A drone has two separate elevators, left and right, on one tailplane. Positions are given from the hinge axis and from the aircraft's middle plane.

1. Room along the hinge: from the middle plane, shared with the other elevator, to the fin's root at 370 mm.
2. Two fixed lugs, 3 mm thick and 2.3 mm in radius, stand at 76 and 350 mm, with a 2 mm wire through them. A carbon tube holds the tailplane's length, so the lugs hardly move with heat.
3. The trailing edge lies 46 mm behind the axis, level with it. The tailplane's hollow rear edge has a radius of 6.4 mm about the axis.
4. A horn stands on one face at 140 mm. Its foot, 15 mm wide along the hinge, reaches from 3 to 15 mm behind the axis and seats 4 mm from the hinge plane. Two 2.2 mm screws, 11 mm behind the axis and 9 mm apart, come from the other face.
5. Travel ±30°; pushrod force up to 68 N, 23 mm from the axis.
6. Sun heats it to 70 °C. 24 a year, preferably one shape for both sides.

One shape can serve both sides if it is the same above and below. So the section is symmetrical, and the horn's seat is cut into both faces; turned over, the left elevator becomes the right one.

It is sintered PA12, 366 mm long, with a 0.8 mm skin, thin end walls and one rib, and solid round the horn and the lugs. The nose radius of 5.9 mm leaves 0.5 mm in the tailplane's hollow at every angle.

Heat decides the lug slots. Between the lugs, 274 mm of nylon grows about 1.5 mm over 50 degrees while the lugs stay put. The outer slot is therefore 3.8 mm wide and locates the elevator beside the fin. The inner one is 7 mm wide, with 2 mm of play on each side.

The pushrod's 68 N makes 1.6 N m, which the horn passes into the solid block through its two screws. A 4 mm passage along the inside lets out the powder.

The part in CadQuery (millimetres):

```python
"""Elevator. x runs forward from the hinge axis; y = 0 is at the horn, 140 mm from the aircraft's middle plane, and y runs toward that plane."""

import math
import cadquery as cq

PRINT_WALL = 0.8
TAIL_LE = -870
TAIL_CHORD = 186
FIN_Y, FIN_STUB = 394, 24
TAIL_END_Y = FIN_Y - FIN_STUB
WIRE_D = 2
LUG_W = 3
LUG_PLAY = (0.4, 2)  # to each side of the lug that locates a surface, and of the others, past which it grows
ELEVATOR_X, ELEVATOR_R, ELEVATOR_YS, ELEVATOR_HORN_Y, ELEVATOR_LUG_YS = -1010, 5.9, (3, TAIL_END_Y - 1), 140, (76, 350)
HORN_SCREWS = [(-11, -4.5), (-11, 4.5)]
HORN_SEAT = 4  # height of the horn's foot


def about(middle, size):
    return middle - size / 2, middle + size / 2


def polar(r, angle):
    return r * math.cos(math.radians(angle)), r * math.sin(math.radians(angle))


def teardrop(r, chord, y):
    """A round nose about the hinge, with straight sides to a trailing edge 1 mm thick."""
    angle = math.degrees(math.atan2(0.5, -chord) - math.acos(r / math.hypot(chord, 0.5)))
    return (
        cq.Workplane("XZ", origin=(0, y, 0))
        .moveTo(*polar(r, angle))
        .threePointArc((r, 0), polar(r, -angle))
        .lineTo(-chord, -0.5)
        .lineTo(-chord, 0.5)
        .close()
    )


along = lambda ys: [ELEVATOR_HORN_Y - y for y in ys]

r, chord, lug_r = ELEVATOR_R, TAIL_CHORD - TAIL_LE + ELEVATOR_X, 2.3
y0, y1 = along(ELEVATOR_YS[::-1])
lugs, ribs = along(ELEVATOR_LUG_YS), (-105,)

# The last lug locates the surface
slots = {y: LUG_W + 2 * LUG_PLAY[y != lugs[-1]] for y in lugs}
solid = sorted([(y0, y0 + 1.2), (y1 - 1.2, y1), (-9, 9), *(about(y, 1) for y in ribs), *(about(y, slots[y] + 3.2) for y in lugs)])

# A hollow flap along the hinge y
result = teardrop(r, chord, y0).extrude(y0 - y1)
for (_, a), (b, _) in zip(solid, solid[1:]):
    result = result.cut(teardrop(r, chord, a).offset2D(-PRINT_WALL, "intersection").extrude(a - b))

# Hinge wire, and a drain that lets the powder out
end = cq.Workplane("XZ", origin=(0, y0, 0))
result = result.cut(end.circle((WIRE_D + 0.4) / 2).extrude(y0 - y1))
drain = -lug_r - 3.6
result = result.cut(end.moveTo(drain, 0).circle(2).extrude(y0 - y1))

# Slots for the lugs
back, front = -lug_r - 0.4, r + 1
for y in lugs:
    slot = cq.Workplane("XY").box(front - back, slots[y], 2 * (r + 1))
    result = result.cut(slot.translate(((back + front) / 2, y, 0)))

# Seats for the horn and its screws
seat = (
    cq.Workplane("XY")
    .workplane(offset=HORN_SEAT)
    .center(-9, 0)
    .rect(12.6, 15.6)
    .extrude(20 - HORN_SEAT)
)
screws = cq.Workplane("XY").pushPoints(HORN_SCREWS).circle(1.2).extrude(20, both=True)
result = result.cut(seat).cut(seat.mirror("XY")).cut(screws)
```
